Please design the hinge pin of a flag hook's gate. The gate is a round barrel 4.6 mm across, bored 3.7 mm and slotted 1.6 mm wide through its middle, with a 1.45 mm hole through both cheeks, square to the barrel's axis. Between the cheeks sits a fixed tongue, 1.5 mm thick, with a 1.5 mm hole.

The gate must swing freely on the tongue for years, in rain and near the sea, and the pin must never work out. When a thumb forces the open gate against its stop, the pin carries 55 N across its axis. A flag's grommet with a 10 mm hole slides along the barrel and over the pin's ends, so they must be low and smooth. The pin goes in last, from one side, with the gate already in place. 60,000 a year.

A pin that goes in from one side and can never work out is best headed at both ends. I cold head it from 304 stainless wire, which is ductile enough to form the second head after fitting. That head is spun against a stop, so the cheeks are not squeezed on the tongue.

The shank is 1.4 mm, with 0.05 mm of play in the cheeks and 0.1 mm in the tongue, where the gate turns. Bending governs, as the barrel's thin walls bear well outside the tongue: 27.5 N × 1.7 mm / 0.27 mm³ = about 174 MPa, against a yield of about 210 MPa for soft 304.

Set, it measures 4.6 mm between the heads, the barrel's full width. Each head is a dome 2.1 mm across and 0.7 mm high. That is 1.5 times the wire, a modest upset, and the whole is 6 mm long, so a grommet slides over it.

The part in FreeCAD (millimetres):

```python
"""Rivet. As set, with both heads."""

import math

import FreeCAD as App
import Part
from FreeCAD import Vector

GATE_D = 4.6
RIVET_D = 1.4
RIVET_HEAD_D, RIVET_HEAD_H = 1.5 * RIVET_D, 0.5 * RIVET_D
HEAD_R = ((RIVET_HEAD_D / 2) ** 2 + RIVET_HEAD_H**2) / (2 * RIVET_HEAD_H)  # radius of the domes

sink = HEAD_R - RIVET_HEAD_H  # from the flat of a head to the centre of its dome
flat_angle = math.degrees(math.asin(sink / HEAD_R))

shank = Part.makeCylinder(RIVET_D / 2, GATE_D, Vector(0, 0, -GATE_D))
top_head = Part.makeSphere(HEAD_R, Vector(0, 0, -sink), Vector(0, 0, 1), flat_angle, 90, 360)
bottom_head = Part.makeSphere(HEAD_R, Vector(0, 0, -GATE_D + sink), Vector(0, 0, -1), flat_angle, 90, 360)

rivet = shank.fuse(top_head).fuse(bottom_head)

result = rivet
Part.show(result)
```
